- One of the two side rings of a rover's metal drum wheel. It ties the tread plates into a circle and takes the spokes' pull from the seats beside it.
- Datum: the wheel's axle.
- Treads: 24 plates, evenly spaced, 2 mm thick, lying between radius 247 and 249. Each has a tab 24 mm wide that stands out 3 mm at the side, to be welded.
- The treads' raised edges reach radius 260.
- Spoke seats: small aluminium bars under the treads, from radius 241 to 247, welded to the ring's inner face.
- Load: 2,000 N on one ring alone, when the wheel stands on a stone.
- Abrasive ash, sharp rock, no rubber allowed.
- Eight a year, two to a wheel.

The ring has to be welded to thin sheet and to small bars, so it is 5052-H32, which welds well. Laser cutting puts all 24 slots in place in one go, and they then act as the jig for the treads.

It is 3 mm thick, so the tabs end flush with its outer face and can be plug welded there. The slots are 2.3 × 24.3 mm, which gives 0.3 mm of play. Outside it measures 520 mm, level with the treads' raised edges, so rings and treads share hard ground. Inside it is 484 mm, which backs the spoke seats except for their innermost millimetre. At a slot, more than 10 mm of metal remains outside and nearly 5 mm inside.

A sharp stone is the weak spot. At the 193 MPa yield, 2,000 N needs 3.5 mm of contact on the edge, and about twice that where welding has softened the sheet; anything sharper leaves a dent.

Forty-eight 4 mm holes lie between the slots. The edges are broken from both faces.

CAD program (CadQuery, mm):

```python
"""Rim ring."""

import cadquery as cq

SHEET = 2
WHEEL_D = 520
RING_ID = 484
RING_T = 3
TREADS = 24
TREAD_R = 247
TAB_L = 24
RING_HOLE, RING_HOLE_R, RING_HOLE_TURNS = 4, 253, (5.5, 9.5)

ring = (
    cq.Workplane("XY")
    .circle(WHEEL_D / 2)
    .circle(RING_ID / 2)
    .polarArray(TREAD_R + SHEET / 2, 0, 360, TREADS)
    .rect(SHEET + 0.3, TAB_L + 0.3)
)
for turn in RING_HOLE_TURNS:
    ring = ring.polarArray(RING_HOLE_R, turn, 360, TREADS).circle(RING_HOLE / 2)

result = ring.extrude(RING_T / 2, both=True)
```
